Air and long stems enter a mill through an upright tube of 54 mm bore. We need the flap that closes it. A Ø6 spindle crosses the tube on its axis and can turn all the way round. It has two M3 threads across it, 12 either side of the tube's axis. At each end the spindle runs in a bush with a Ø12 flange, whose inner face is 25.3 from the tube's axis. A rubber ring of 2 mm cord sits on the spindle against each flange. The flap must squeeze both rings by about a fifth, so that it stays at any angle under the draught and the mill's vibration. It touches food, is wiped clean, and should block little when open. Yearly need: 1,500.

An open flap should be thin, and the load is only a draught, so this is a disc of 0.91 mm 304 sheet. It is laser cut and tumbled to take off the burr.

The disc is Ø52.6, which leaves 0.7 all round when shut. That gap is needed because the flap lies on top of the spindle, with its far face 3.9 off the axis. As it turns, its edge sweeps a radius of √(26.3² + 3.9²) = 26.6, and 0.4 remains to the tube.

Two notches, 12 wide, face the bushes. Their edges are 23.7 from the middle, so each rubber ring has 1.6 between notch and flange. A 2 mm cord is squeezed there by 0.4, the fifth asked for. The flap thus makes its own friction, with no spring or lock.

Two 3.4 holes take the M3 screws that hold it to the spindle.

The model, in CadQuery:

```python
"""Damper."""

import math
import cadquery as cq

CLEARANCE = {3: 3.4, 4: 4.5, 5: 5.5, 6: 6.6, 8: 9, 16: 16.5}  # holes that a thread passes through
TUBE_D = 57
TUBE_T = 1.5
DAMPER_T, DAMPER_PLAY, DAMPER_SCREW_AT = 0.91, 0.7, 12
BUSH_FLANGE_D = 12
BUSH_FLANGE_T = 1
BUSH_AT = math.sqrt((TUBE_D / 2 - TUBE_T) ** 2 - BUSH_FLANGE_D**2 / 4)
FRICTION_GAP = 1.6
FRICTION_AT = BUSH_AT - BUSH_FLANGE_T - FRICTION_GAP / 2
NOTCH_AT = FRICTION_AT - FRICTION_GAP / 2 + BUSH_FLANGE_D / 2

damper = (
    cq.Workplane("XY")
    .circle(TUBE_D / 2 - TUBE_T - DAMPER_PLAY)
    .extrude(DAMPER_T)
    .faces(">Z")
    .workplane(origin=(0, 0, 0))
    .pushPoints([(-NOTCH_AT, 0), (NOTCH_AT, 0)])  # these notches press the friction rings on the bushes
    .rect(BUSH_FLANGE_D, BUSH_FLANGE_D)
    .cutThruAll()
    .faces(">Z")
    .workplane(origin=(0, 0, 0))
    .pushPoints([(-DAMPER_SCREW_AT, 0), (DAMPER_SCREW_AT, 0)])
    .hole(CLEARANCE[3])
)

result = damper
```
